Floor and runners of a pet robot's removable food drawer. Datum: rotor axis, x rearward, z = 0 at the steel deck on which the drawer slides.

- A dosing rotor turns on this part with its underside at z 14: bore 8.3, largest radius 34.5, pockets of 14.5 on a radius of 19.5. Food falls out in front.
- Hopper above: bosses at (±29.5, ±30) ending at z 34, for 2.9 screws from below.
- Rails beside: inner faces at y ±45.3, with lips reaching in to ±41.5 at z 2.3.
- A chute 40 wide and 11.7 high stays on the deck as the drawer passes over it; the drawer keeps it down.
- A magnet switch stands at (0, −8.5), up to z 11.4.
- A pinion at (46.5, 0) drives the rotor and stays behind when the drawer leaves: teeth up to radius 15 from z 15 upward, and below them a hub of 10.7 down to z 5. It can shift 1 forward and 4 rearward.
- A latch hook with two M3 screws at y 25 and 35, z 5.5, faces rearward. It may be pulled with 40 N.
- Washable.

The drawer has to pass over a standing chute, so the tray is a bridge: a 2 mm floor on two runners with a 79 mm tunnel between them. The floor's underside, at z 12, clears the chute by 0.3 mm and so holds it down. Flanges 90 mm wide and 2 mm thick run under the rails' lips.

Moulded PP suits washing and slides well on steel. An axle of 8 mm for the rotor and four posts of 9.6 mm rise from the floor. All are hollow from below, to keep the walls even, and the posts hide the screws. They stand 2.8 mm clear of the rotor's teeth.

The outlet is 22 × 18 mm, larger than a pocket, so that pieces don't hang on its edge.

A 2 mm wall under the floor takes the hook. With 40 N at 6.5 mm it sees about 20 MPa if only its root holds; the runner also braces one end. It is the weak spot, and needs a pull test.

The model, in build123d:

```python
"""Hopper tray, in the robot's coordinates: the brief's datum lies at (-55.5, 0, 78)."""

import math
from functools import cache
from build123d import *

DRAFT = 0.6
SHUT = 4
CLEAR = 3.4
SIDES = (-1, 1)
X, Y, Z = Vector(1, 0, 0), Vector(0, 1, 0), Vector(0, 0, 1)
DECK_Z = 78
ROTOR_X = -55.5
MODULE = 1.5
ROTOR_TEETH = 44
PINION_TEETH = 18
POCKET_R = 19.5
CENTRES = MODULE * (ROTOR_TEETH + PINION_TEETH) / 2
PINION_X = ROTOR_X + CENTRES
TRAY_Z = 92
HOPPER = (79, 84)
TRAY_GATE = (ROTOR_X - HOPPER[0] / 2 + 0.5, 28)
TRAY_SCREWS, WELL_Z = [(ROTOR_X + a * 29.5, b * 30) for a in SIDES for b in SIDES], TRAY_Z + 20
LOCK_Y = 30
TRAY_BACK = -18.3
STRIKE_SCREWS = [(LOCK_Y + s * 5, 83.5) for s in SIDES]


def lean(length, draft=DRAFT):
    return length * math.tan(math.radians(draft))


def peg(at, way, d, length, draft=DRAFT):
    """A boss, or the core pin of a hole: d across where it starts, narrowing along its way."""
    plane = Plane(origin=at, z_dir=way)
    return Solid.make_cone(d / 2, d / 2 - lean(length, draft), length, plane) if draft else Solid.make_cylinder(d / 2, length, plane)


def oblong(wide, high, r=0):
    with BuildSketch() as sketch:
        if not r:
            Rectangle(wide, high)
        elif r < min(wide, high) / 2 - 1e-6:
            RectangleRounded(wide, high, r)
        else:
            SlotOverall(max(wide, high), min(wide, high), rotation=90 * (high > wide))
    return sketch.sketch.face()


def pad(at, way, wide, high, length, r=0, draft=DRAFT):
    """A drafted pad, rib or pocket. Wide runs along x, or along y where the pad's own way is x."""
    plane, less = Plane(origin=at, x_dir=Y if Vector(way).X else X, z_dir=way), lean(length, draft)
    ends = plane * oblong(wide, high, r), plane.offset(length) * oblong(wide - 2 * less, high - 2 * less, r and r - less)
    return Solid.make_loft([end.outer_wire() for end in ends], ruled=True) if draft else Solid.extrude(ends[0], plane.z_dir * length)


def tray_tunnel():
    return pad((ROTOR_X, 0, DECK_Z), Z, 110, 79, TRAY_Z - DECK_Z - 2, draft=SHUT)


@cache
def make_hopper_tray():
    """The drawer's floor, on two runners that straddle the chute."""
    high = TRAY_Z - DECK_Z
    with BuildPart() as tray:
        add([pad((ROTOR_X, 0, DECK_Z), Z, HOPPER[0] - 2, 90, 2, 4), pad((ROTOR_X, 0, DECK_Z), Z, HOPPER[0] - 2, 82.3, high)])
        add(tray_tunnel(), mode=Mode.SUBTRACT)
        add(pad((TRAY_GATE[0] + 1, TRAY_GATE[1], TRAY_Z - 2), Z, 2, 6, 2))  # the gate's land
        add(pad((TRAY_BACK, LOCK_Y + 0.3, TRAY_Z - 2), -Z, 2, 19.6, high - 4))
        add([pad((ROTOR_X - POCKET_R - 2, 0, TRAY_Z - 2), Z, 22, 18, 2, 7, 0), pad((PINION_X, 0, TRAY_Z - 2), Z, 20, 28, 2, 3, 0)], mode=Mode.SUBTRACT)
        add([peg((ROTOR_X, 0, TRAY_Z), Z, 8, 9), *(peg((x, y, TRAY_Z), Z, 9.6, WELL_Z - TRAY_Z) for x, y in TRAY_SCREWS)])
        add([peg((ROTOR_X, 0, TRAY_Z - 2), Z, 4.4, 9), *(peg((x, y, TRAY_Z - 2), Z, 6.4, WELL_Z - TRAY_Z) for x, y in TRAY_SCREWS)], mode=Mode.SUBTRACT)
        add([peg((TRAY_BACK - 2, y, z), X, CLEAR, 4, 0) for y, z in STRIKE_SCREWS], mode=Mode.SUBTRACT)
        with Locations([(x, y, WELL_Z) for x, y in TRAY_SCREWS]):
            Hole(CLEAR / 2, 4)
    return tray.part


result = make_hopper_tray()
```
